Inside a robot's drum this part separates the electronics above from the wheels below, and holds the feet of two rack uprights that press down with 180 N each. From the drum's centre, x sideways and y rearward, M6 posts meet its underside at (±182, ±106), (±86, 192), (±129, -80) and (±129, -50), and the uprights stand at (±207, ±10), M5. A laser scanner 76 mm across rises through it at (0, -155), held from below by M4 screws at (±48, -155), and its beam sweeps 28 mm above. Boards with M3 holes 5 mm inside their edges lie on top: 190 × 116 mm at (-25, -15), and 70 × 116 mm at (113, 0); a computer takes M4 screws at (±72, 107) and (±72, 177). Five bundles of leads pass through; the shell allows radius 255, but the filters in its vents, at both sides, reach in to 251. 200 a year.

A full disc keeps dirt from the wheels off the boards, so I cut one from 3 mm 6061, 248 mm in radius. That leaves a gap to the shell where leads can drop over the edge. A rim left sharp from the cut would chafe them, so both its edges are broken by 0.4 mm before the plate is painted.

Three millimetres give the boards' M3 standoffs a thread of one diameter. The M4 fixings of computer and scanner get clinch nuts, as the sheet is too thin for their threads. If an upright's 180 N fell midway between the posts 212 mm apart, a strip 80 mm wide would see 9.5 N m and about 80 MPa, well under the alloy's yield stress.

The scanner's hole is 78 mm, 1 mm clear all round. Five 20 mm holes take snap bushings, so the leads through them do not rub on a cut edge, and small holes hold wire saddles. Two extra standoffs under the larger board take the push on its sockets. The plate is painted matt black, because bare metal so close under the beam would throw light back.

The part in CadQuery (millimetres):

```python
"""Scanner plate."""

import cadquery as cq

CORE_X = 197
CORE_T = 20
GROOVE_Y = 10
PILLARS = [(182, 106), (0, 208), (-182, 106)]  # those of the rear; the outer two stand at the front as well
HATCH_POSTS = [(86, 192), (-86, 192)]  # battery and computer slide out between these
SCAN_PLATE_T = 3
SCAN_PLATE_R = 248
SCAN_PLATE_BREAK = 0.4  # leads drop over the rim
BUSHINGS, BUSHING_HOLE = {"right driver": (-104, -102), "left driver": (32, -102), "floor": (165, -70), "panel": (-100, 95), "battery": (100, 95)}, 20
PIVOT_Y = -72
ROCKER_X = 155
ROCKER_T = 30
BUSH_FLANGE_T = 1
END_PLAY = 0.2
POST_T = 20
POST_HEAD_YS = (-8, 22)  # its screws, from the pivot
POST_X = ROCKER_X - ROCKER_T / 2 - BUSH_FLANGE_T - END_PLAY / 2 - POST_T / 2
PCB_HOLE_IN = 5
POWER_SIZE, POWER_AT = (190, 116), (-25, -15)  # on the scanner plate, which shuts it off from the wheels
POWER_PROPS = [(5, 42), (-45, 8)]  # two more standoffs take the push on its sockets
CONTROL_SIZE, CONTROL_AT = (116, 70), (113, 0)  # it lies along y
SCANNER_Y = -155
SCANNER_D = 76
SCANNER_FOOT_HOLES = 96
SCANNER_PLAY = 1
COMPUTER_Y = 142
COMPUTER_HOLES = (144, 70)
SADDLE_HOLE = 4.8
HUNG_SADDLES = {"left motor": (68, -60, 0), "right motor": (-68, -60, 0), "right floor": (-135, -28, 90), "middle floor": (25, -28, 90), "both floor": (135, -28, 90),
                "panel": (-100, 140, 0), "battery": (100, 135, 0)}
TOP_SADDLES = {"scanner": (56, -83, 90), "camera": (160, 70, 90), "sonars": (196, -85, 0), "rear sonars": (140, 125, 0)}
CLEAR = {3: 3.4, 4: 4.5, 5: 5.5, 6: 6.6, 8: 9, 12: 12.5}  # clearance holes
CLINCH = {3: (4.2, 6.3, 1.5), 4: (5.4, 7.9, 2)}  # self-clinching nuts: hole, body, height


def grid(at, pitch):
    return [(at[0] + i * pitch[0] / 2, at[1] + j * pitch[1] / 2) for i in (-1, 1) for j in (-1, 1)]


def board_holes(size, at=(0, 0)):
    return grid(at, [v - 2 * PCB_HOLE_IN for v in size])


FRONT_PILLARS, STANDOFF_AT = [(x, -y) for x, y in PILLARS[::2]], PILLARS[::2] + HATCH_POSTS
POST_HEADS = [(s * POST_X, PIVOT_Y + y) for y in POST_HEAD_YS for s in (1, -1)]
DECK_POSTS, TOP_SCREWS = STANDOFF_AT + POST_HEADS[:2], FRONT_PILLARS + POST_HEADS[2:]
CORE_SCREWS = grid((0, 0), (2 * CORE_X + CORE_T, 2 * GROOVE_Y))
POWER_TAPS = board_holes(POWER_SIZE, POWER_AT) + [(POWER_AT[0] + x, POWER_AT[1] + y) for x, y in POWER_PROPS]
CONTROL_TAPS, COMPUTER_SCREWS = board_holes(CONTROL_SIZE[::-1], CONTROL_AT), grid((0, COMPUTER_Y), COMPUTER_HOLES)
SCANNER_FOOT_SCREWS = [(s * SCANNER_FOOT_HOLES / 2, SCANNER_Y) for s in (1, -1)]

plate = (
    cq.Workplane("XY")
    .circle(SCAN_PLATE_R)
    .extrude(SCAN_PLATE_T)
    .edges("%CIRCLE")
    .chamfer(SCAN_PLATE_BREAK)
    .faces(">Z")
    .workplane(origin=(0, 0, 0))
    .pushPoints(DECK_POSTS + TOP_SCREWS)
    .hole(CLEAR[6])
    .pushPoints(CORE_SCREWS)
    .hole(CLEAR[5])
    .pushPoints([(0, SCANNER_Y)])
    .hole(SCANNER_D + 2 * SCANNER_PLAY)
    .pushPoints(list(BUSHINGS.values()))
    .hole(BUSHING_HOLE)
    .pushPoints([p[:2] for p in (*HUNG_SADDLES.values(), *TOP_SADDLES.values())])
    .hole(SADDLE_HOLE)
    .pushPoints(COMPUTER_SCREWS + SCANNER_FOOT_SCREWS)
    .hole(CLINCH[4][0])
    .pushPoints(POWER_TAPS + CONTROL_TAPS)
    .hole(3)  # M3
)

result = plate
```
